The middle section of a servo housing, 30.4×13.5 mm, fills z 1.8 to 16.2 between two covers, with four 1.4 mm screws passing at x ±13.5, y ±5.05 (origin mid-base, output toward −x). From below it holds a 12×10×12 mm motor (x 5.1, face z 14.9, boss 4 mm, pinion to z 17.7), a sensor 8.5 mm square (x −8.5, face z 13.3, pilot 4.6 mm) under a 4×1.5 mm bush (z 14.1) for the output's 2.5 mm stem, a board 11.2 mm wide (z 6.2 to 7) and a grommet (−x wall, z 3, neck 4.9×2.6 mm); on top it grips gear pins of 1.485 mm (x −1.5, foot z 15.3), with an 11.2 mm wheel from z 16.7, and 1.185 mm (x 5.25, foot z 18.4). Under the output wheel (z 22.9) a 1.5 mm pin at 3.5 mm radius, reaching z 20.8, must stop at ±90° from −x against 62 N; 100,000 a year.

Seats on four axes, from above and below, call for one injection moulding, here in PA6-GF30 for stiffness at 0.9 mm walls. A 1.3 mm deck divides motor and sensor from the gears.

Ribs key the motor and the sensor with 0.1 mm a side. One boss takes both bush and sensor pilot, so they share an axis.

The second gear pin stands only 0.15 mm from the motor's axis. It therefore sits in a bridge whose roof, at z 18, clears the motor pinion by 0.3 mm.

Round the output a pillar rises to z 22.75, 0.15 mm under the wheel, and takes the push of fitting a horn. A 2 mm wide track in it guides the stop pin to a cross wall, 1.4 mm thick behind the pin and braced along both sides. The pin presses on it with about 24 MPa.

The grommet's notch, 4.7×2.4 mm, is open at the lower rim, so the grommet slides in and is squeezed.

CAD program (CadQuery, mm):

```python
"""Middle case."""

import math
import cadquery as cq

LENGTH = 30.4
WIDTH = 13.5
CORNER_R = 0.6
DRAFT = 0.5
LOW_SEAM_Z = 1.8
SEAM_Z = 16.2
SEAM_BREAK = 0.1
WALL, RIB, LIP_H, LIP_PLAY = 0.9, 0.8, 0.7, 0.05  # the lapped seams keep out splashes only
DECK_Z = 14.9
SCREW_INSET = 1.7
SCREW_HOLE = 1.6
SCREW_BOSS_R = 1.25
SCREWS = [(i * (LENGTH / 2 - SCREW_INSET), j * (WIDTH / 2 - SCREW_INSET)) for i in (-1, 1) for j in (-1, 1)]
OUTPUT_X = -8.5


class Gear:
    def __init__(self, module, teeth, shift, z, face):
        self.module, self.teeth, self.shift, self.z, self.face = module, teeth, shift, z, face


FINE = 0.3
COARSE = 0.4  # the last mesh carries 40 N at stall
SHIFT = 0.4
MOTOR_PINION = Gear(FINE, 8, SHIFT, 16.2, 1.5)
WHEELS = {1: Gear(FINE, 36, -SHIFT, 16.7, 0.8), 2: Gear(FINE, 36, -SHIFT, 19.7, 0.8), 3: Gear(FINE, 36, -SHIFT, 21, 1.5)}
PINIONS = {1: Gear(FINE, 9, SHIFT, 16.6, 4.2), 2: Gear(FINE, 9, SHIFT, 19.6, 4), 3: Gear(COARSE, 8, SHIFT, 20.9, 5.1)}
OUTPUT_WHEEL = Gear(COARSE, 27, -SHIFT, 22.9, 3)
END_PLAY, RUNNING_GAP = 0.1, 0.2  # the gears on each pin float by three times END_PLAY
LEAD_IN, FINE_LEAD_IN = 0.3, 0.1  # the fine one where walls are under 1
BEARING_PRESS, PIN_PRESS = 0.03, 0.012  # the moulded seats of ball bearing and bush, and of the gear pins in the deck, are this much smaller


def centres(a, b):
    return a.module * (a.teeth + b.teeth) / 2


def tip_d(gear):
    return gear.module * (gear.teeth + 2 + 2 * gear.shift)


CENTRE_X = OUTPUT_X + centres(PINIONS[3], OUTPUT_WHEEL)
FAR_X = CENTRE_X + centres(PINIONS[1], WHEELS[2])
MOTOR_X = CENTRE_X + centres(MOTOR_PINION, WHEELS[1])


class Pin:
    def __init__(self, d, length, z):
        self.d, self.length, self.z = d, length, z


CENTRE_BORE, FAR_BORE, PIN_PLAY = 1.5, 1.2, 0.015  # reamed H7, greased, on pins ground f7
CENTRE_PIN, FAR_PIN, STOP_PIN = Pin(CENTRE_BORE - PIN_PLAY, 12, 15.3), Pin(FAR_BORE - PIN_PLAY, 8, 18.4), Pin(1.5, 4, 20.8)
STOP_RADIUS, STOP_ANGLE, TRACK_GAP = 3.5, 90, 0.25  # the stop pin runs in a track, whose ends lie this far to each side
STOP_WALL, BUTTRESS_L = 2.2, 7.4  # the wall that holds the track's ends, and the ribs that brace it along the sides
THRUST_PLAY = 0.15  # the output's end play, between its ball bearing and the pillar under its wheel
BRIDGE_D, BRIDGE_ROOF_Z, GEAR_1_SHIFT = 5.8, 18, 0.3  # gear 1 slides this far under the bridge's nose
STEM_BORE = 2.5
BUSH_D, BUSH_L, BUSH_Z = 4, 1.5, 14.1
MOTOR_D = 12
MOTOR_FLATS = 10
MOTOR_L = 12
MOTOR_BOSS_D = 4
POT_Z = 13.3
POT_W = 8.5
POT_H = 4
POT_CORNER = 1.2
POT_BUSH = 4.6
SEAT_PLAY, PILOT_PLAY = 0.1, 0.02  # a side round the glued motor and potentiometer; across their pilots
MOTOR_RIB_PITCH, POT_RIB_PITCH = 4.4, 3.6
BOARD_Z = 6.2
BOARD = (12.4, 11.2, 0.8)
POST_X = -10.1
LEDGE_PITCH = 6
BOARD_LAND = 0.6
LEAD_Z = 3
NOTCH = (4.7, 2.4)  # squeezes the rubber round the lead by 15 %, which seals and grips it


def room(wall, boss_r):
    """The inside of a case part, between its walls and the corner bosses, which reach this far round their screws."""
    side = 2 * (SCREW_INSET + boss_r)
    height = DECK_Z - LOW_SEAM_Z
    corners = cq.Sketch().rarray(LENGTH, WIDTH, 2, 2).rect(side, side).reset().vertices().fillet(boss_r)
    bosses = cq.Workplane(origin=(0, 0, LOW_SEAM_Z)).placeSketch(corners).extrude(height, taper=-DRAFT)
    return (
        cq.Workplane(origin=(0, 0, LOW_SEAM_Z))
        .rect(LENGTH - 2 * wall, WIDTH - 2 * wall)
        .extrude(height, taper=DRAFT)
        .cut(bosses)
    )


def pillar():
    """Stands on the deck round the output's stem, open toward the gears. Its ring takes the push of fitting a horn; its braced cross wall stops the stop pin."""
    top, side_y = OUTPUT_WHEEL.z - THRUST_PLAY, WIDTH / 2 - WALL - END_PLAY
    track_w, floor_z, gap_r = STOP_PIN.d + 2 * TRACK_GAP, STOP_PIN.z - TRACK_GAP, STEM_BORE / 2 + LEAD_IN
    ring_r, sweep = STOP_RADIUS - track_w / 2, STOP_ANGLE - math.degrees(TRACK_GAP / STOP_RADIUS)
    height, buttress_y = top - SEAM_Z, side_y - WALL / 2
    body = (
        cq.Workplane(origin=(0, 0, SEAM_Z))
        .circle(ring_r + END_PLAY)
        .extrude(height, taper=DRAFT)
        .moveTo(STOP_WALL / 2, 0)
        .rect(STOP_WALL, 2 * buttress_y)
        .extrude(height, taper=DRAFT)
        .moveTo(-(STOP_RADIUS + STOP_PIN.d / 2) / 2, 0)
        .rect(STOP_RADIUS + STOP_PIN.d / 2, WALL)
        .extrude(height, taper=DRAFT)
        .pushPoints([(STOP_PIN.d / 2, -buttress_y), (STOP_PIN.d / 2, buttress_y)])
        .rect(BUTTRESS_L, WALL)
        .extrude(height, taper=DRAFT)
        .moveTo(gap_r, 0)
        .slot2D(4 * gap_r, 2 * gap_r)
        .cutBlind(height, taper=-DRAFT)
        .moveTo(CENTRE_X - OUTPUT_X - GEAR_1_SHIFT, 0)
        .circle(tip_d(WHEELS[1]) / 2 + END_PLAY)
        .cutBlind(height, taper=-DRAFT)
    )

    # The track, with round ends
    outer_r, end = STOP_RADIUS + track_w / 2, math.radians(180 - sweep)
    c, s = math.cos(end), math.sin(end)
    tip_x, tip_y = STOP_RADIUS * c + track_w / 2 * s, STOP_RADIUS * s - track_w / 2 * c
    track = (
        cq.Workplane(origin=(0, 0, floor_z))
        .moveTo(outer_r * c, outer_r * s)
        .threePointArc((-outer_r, 0), (outer_r * c, -outer_r * s))
        .threePointArc((tip_x, -tip_y), (ring_r * c, -ring_r * s))
        .threePointArc((-ring_r, 0), (ring_r * c, ring_r * s))
        .threePointArc((tip_x, tip_y), (outer_r * c, outer_r * s))
        .close()
        .extrude(top - floor_z)
    )
    relief = (
        cq.Workplane(origin=(0, 0, top - RUNNING_GAP))
        .circle(WIDTH)
        .circle(ring_r + RUNNING_GAP)
        .extrude(RUNNING_GAP)
    )
    return body.cut(track).cut(relief)


case = (
    cq.Workplane(origin=(0, 0, LOW_SEAM_Z))
    .placeSketch(cq.Sketch().rect(LENGTH, WIDTH).vertices().fillet(CORNER_R))
    .extrude(SEAM_Z - LOW_SEAM_Z, taper=DRAFT)
    .faces(">Z")
    .edges()
    .chamfer(SEAM_BREAK)
    .cut(room(WALL, SCREW_HOLE / 2 + RIB))
)

# Ribs that key the motor and the potentiometer, bevelled where these enter
rib_y, cradle_z, pocket_z = WIDTH / 2 - WALL / 2, DECK_Z - MOTOR_L / 2, POT_Z - POT_H


def side_ribs(x, pitch, inner_y, end_z):
    return (
        cq.Workplane(origin=(x, 0, DECK_Z))
        .rarray(pitch or 1, rib_y + inner_y, 2 if pitch else 1, 2)
        .rect(WALL, rib_y - inner_y)
        .extrude(end_z - DECK_Z, taper=DRAFT)
    )


cradle = (
    cq.Workplane(origin=(MOTOR_X, 0, DECK_Z))
    .rarray(MOTOR_D + 2 * SEAT_PLAY + WALL, 1, 2, 1)
    .rect(WALL, 2 * rib_y)
    .extrude(cradle_z - DECK_Z, taper=DRAFT)
)
case = (
    case.union(cradle)
    .union(side_ribs(MOTOR_X, MOTOR_RIB_PITCH, MOTOR_FLATS / 2 + SEAT_PLAY, cradle_z))
    .union(side_ribs(OUTPUT_X, POT_RIB_PITCH, POT_W / 2 + SEAT_PLAY, pocket_z))
)
for x, z, length, width in ((MOTOR_X, cradle_z, MOTOR_D, MOTOR_FLATS), (OUTPUT_X, pocket_z, POT_W - 2 * POT_CORNER, POT_W)):
    case = case.cut(
        cq.Workplane(origin=(x, 0, z))
        .rect(length + 2 * (SEAT_PLAY + LEAD_IN), width + 2 * (SEAT_PLAY + LEAD_IN))
        .extrude(2 * LEAD_IN, taper=30)
    )

# Ledges keep the board from lifting. The far ribs meet the posts of a bottom cover that is the wrong way round, and hold it 3 off
land_y = BOARD[1] / 2 - BOARD_LAND
case = case.union(
    side_ribs(OUTPUT_X + (LEDGE_PITCH - POT_RIB_PITCH) / 2, LEDGE_PITCH, land_y, BOARD_Z + BOARD[2] + RUNNING_GAP)
).union(side_ribs(-POST_X, 0, land_y - LEAD_IN, DECK_Z - MOTOR_L + LEAD_IN))

# Lips that locate the top cover, cut away beside the first wheel
lip_x, lip_y = LENGTH / 2 - WALL - RIB / 2, WIDTH / 2 - WALL - RIB / 2
corner = 2 * (SCREW_INSET + SCREW_BOSS_R + LIP_PLAY)
lips = (
    cq.Sketch()
    .push([(0, -lip_y), (0, lip_y)])
    .rect(LENGTH - corner, RIB)
    .reset()
    .push([(-lip_x, 0), (lip_x, 0)])
    .rect(RIB, WIDTH - corner)
    .reset()
    .push([(CENTRE_X, 0)])
    .rect(0.6 * tip_d(WHEELS[1]), WIDTH, mode="s")
    .reset()
)
case = case.union(cq.Workplane(origin=(0, 0, SEAM_Z)).placeSketch(lips).extrude(LIP_H, taper=3))

# One boss seats the output's bush against a shoulder and centres the potentiometer
pot_r, bush_r, stem_r = (POT_BUSH + PILOT_PLAY) / 2, (BUSH_D - BEARING_PRESS) / 2, (STEM_BORE + LEAD_IN) / 2
pot_boss = cq.Solid.makeCone(
    POT_BUSH / 2 + WALL, POT_BUSH / 2 + WALL + 0.05, DECK_Z - POT_Z, cq.Vector(OUTPUT_X, 0, POT_Z)
)
output_bore = (
    cq.Workplane("XZ", origin=(OUTPUT_X, 0, 0))
    .polyline(
        [
            (0, POT_Z),
            (pot_r + LEAD_IN / 2, POT_Z),
            (pot_r, POT_Z + LEAD_IN),
            (pot_r, BUSH_Z),
            (BUSH_D / 2 + FINE_LEAD_IN, BUSH_Z),
            (bush_r, BUSH_Z + 2 * FINE_LEAD_IN),
            (bush_r, BUSH_Z + BUSH_L),
            (stem_r, BUSH_Z + BUSH_L),
            (stem_r, SEAM_Z),
            (0, SEAM_Z),
        ]
    )
    .close()
    .revolve(360, (0, 0), (0, 1))
)
case = case.union(cq.Workplane(obj=pot_boss)).cut(output_bore).union(pillar().translate((OUTPUT_X, 0, 0)))

# Boss for the centre pin, and a bridge over the motor pinion for the far pin
boss_top, bridge_top, pilot_r = PINIONS[1].z - END_PLAY, PINIONS[2].z - END_PLAY, (MOTOR_BOSS_D + PILOT_PLAY) / 2
centre_boss = cq.Workplane(origin=(CENTRE_X, 0, SEAM_Z)).circle(CENTRE_PIN.d / 2 + WALL).extrude(boss_top - SEAM_Z)
bridge = (
    cq.Workplane(origin=(0, 0, SEAM_Z))
    .moveTo(MOTOR_X, 0)
    .circle(BRIDGE_D / 2)
    .extrude(bridge_top - SEAM_Z, taper=DRAFT)
    .moveTo(CENTRE_X, 0)
    .circle(tip_d(WHEELS[1]) / 2 + 0.25)
    .cutBlind(bridge_top - SEAM_Z, taper=-DRAFT)
    .moveTo(FAR_X, 0)
    .circle(FAR_PIN.d / 2 + RIB)
    .extrude(bridge_top - SEAM_Z, taper=DRAFT)
)
motor_bore = (
    cq.Workplane("XZ", origin=(MOTOR_X, 0, 0))
    .polyline(
        [
            (0, DECK_Z),
            (pilot_r + 2 * FINE_LEAD_IN, DECK_Z),
            (pilot_r, DECK_Z + 2 * FINE_LEAD_IN),
            (pilot_r, SEAM_Z),
            (MOTOR_BOSS_D / 2 - 0.15, BRIDGE_ROOF_Z),
            (0, BRIDGE_ROOF_Z),
        ]
    )
    .close()
    .revolve(360, (0, 0), (0, 1))
)
case = case.union(centre_boss).union(bridge).cut(motor_bore)
for x, pin, mouth_z in ((CENTRE_X, CENTRE_PIN, boss_top), (FAR_X, FAR_PIN, bridge_top)):
    case = case.copyWorkplane(cq.Workplane(origin=(x, 0, mouth_z))).cskHole(
        pin.d - PIN_PRESS, pin.d + 2 * FINE_LEAD_IN, 60, depth=mouth_z - pin.z
    )

screw_hole = cq.Solid.makeCone(SCREW_HOLE / 2 + 0.09, SCREW_HOLE / 2 - 0.04, SEAM_Z - LOW_SEAM_Z)
screw_holes = (
    cq.Workplane(origin=(0, 0, LOW_SEAM_Z))
    .pushPoints(SCREWS)
    .eachpoint(lambda loc: screw_hole.moved(loc), useLocalCoordinates=True)
)
notch = cq.Workplane(origin=(-LENGTH / 2, 0, LEAD_Z)).box(3 * WALL, *NOTCH)
notch_mouth = (
    cq.Workplane("YZ", origin=(-LENGTH / 2, 0, LOW_SEAM_Z + LEAD_IN))
    .placeSketch(cq.Sketch().trapezoid(NOTCH[0] + 2 * LEAD_IN, 2 * LEAD_IN, 60))
    .extrude(1.5 * WALL)
)
case = case.cut(screw_holes).cut(notch).cut(notch_mouth)

result = case
```
